Inside a robot's wrist head, this shaft takes the drive from a mitre gear to the wave generator of the last gear unit.

All positions are along the shaft from the crossing of the two gear axes.

- Bearing 8 × 22 × 7 from −47 to −40 mm, inner ring tight.
- Mitre gear, 8 mm bore, from 12 to 28 mm.
- Bearing 8 × 22 × 7 from 33 to 40 mm, which takes the thrust.
- Wave generator, 8 mm bore, from 45 to 60 mm.
- Loose 5 mm spacers fill both gaps. Gear and generator have keyways for 2 × 2 × 8 keys.
- The whole stack is clamped by an M3 screw and a washer at the front.
- At 0 mm, another shaft's screw head comes within 7 mm of the axis.
- Torque up to 1 N m at about 3600 rpm, in grease.
- 300 a year.

The stack needs one firm shoulder to be clamped against. The shaft is 10 mm thick from −40 to 12 mm and 8 mm elsewhere. Its front shoulder sets the mitre gear's position, and its rear one stops the tail bearing. At 5 mm radius it passes the neighbouring screw head with 2 mm to spare.

It ends at 59.7 mm, 0.3 mm short of the wave generator. The end washer therefore presses on the hub and not on the shaft, and one M3 screw holds gear, spacers, bearing and generator.

Two keyways, centred at 20 and 54 mm, are cut 1.2 mm deep. On the 6.8 mm core that remains, 1 N m gives 16 × 1000 / (π × 6.8³) = 16 MPa. Strength is ample, and the bores set the diameter.

The shaft is turned from 42CrMo4 bar against a tailstock, because it is 107 mm long and thin. The journals are then ground for the bearings.

CAD program (CadQuery, mm):

```python
"""J6 shaft."""

import cadquery as cq

PITCH = {2: 0.4, 3: 0.5, 4: 0.7, 5: 0.8, 6: 1, 8: 1.25, 10: 1.5, 16: 2}

J6_WAVE = (-3, 12)  # from and to, the wave generator's hub
WRIST_SHAFT, WRIST_COLLAR = 8, 10
KEY_W = 2
KEY_L = 8
KEY_FLOOR = 2.8
SHAFT_SHORT = 0.3
BEVEL_FRONT, BEVEL_KEY = 12, 20
HEAD_TAIL = -44
J6_SEAT_X = 48
TAIL_BEARING = (8, 22, 7)

TAIL_BEARING_X, J6_HUB_END = HEAD_TAIL - 3, J6_SEAT_X + J6_WAVE[1]

start, end = TAIL_BEARING_X, J6_HUB_END - SHAFT_SHORT
collar = (TAIL_BEARING_X + TAIL_BEARING[2], BEVEL_FRONT)
keys = (BEVEL_KEY, J6_HUB_END - 6)  # the middles of its keyways
thread, thread_depth = 3, 9  # for its end screw

shaft = (
    cq.Workplane("XY", origin=(0, 0, start))
    .circle(WRIST_SHAFT / 2)
    .extrude(end - start)
    .faces("<Z or >Z")
    .edges()
    .chamfer(0.4)
)
shaft = shaft.union(
    cq.Workplane("XY", origin=(0, 0, collar[0]))
    .circle(WRIST_COLLAR / 2)
    .extrude(collar[1] - collar[0])
)

# DIN 6885 A keyways, with x along the shaft
keyways = (
    cq.Workplane(cq.Plane(origin=(KEY_FLOOR, 0, 0), xDir=(0, 0, 1), normal=(1, 0, 0)))
    .pushPoints([(z, 0) for z in keys])
    .slot2D(KEY_L, KEY_W)
    .extrude(KEY_W)
)
shaft = shaft.cut(keyways)

result = (
    shaft.faces(">Z")
    .workplane(origin=(0, 0, end))
    .cboreHole(thread - PITCH[thread], thread, thread_depth, thread_depth + 2 * PITCH[thread])
)
```
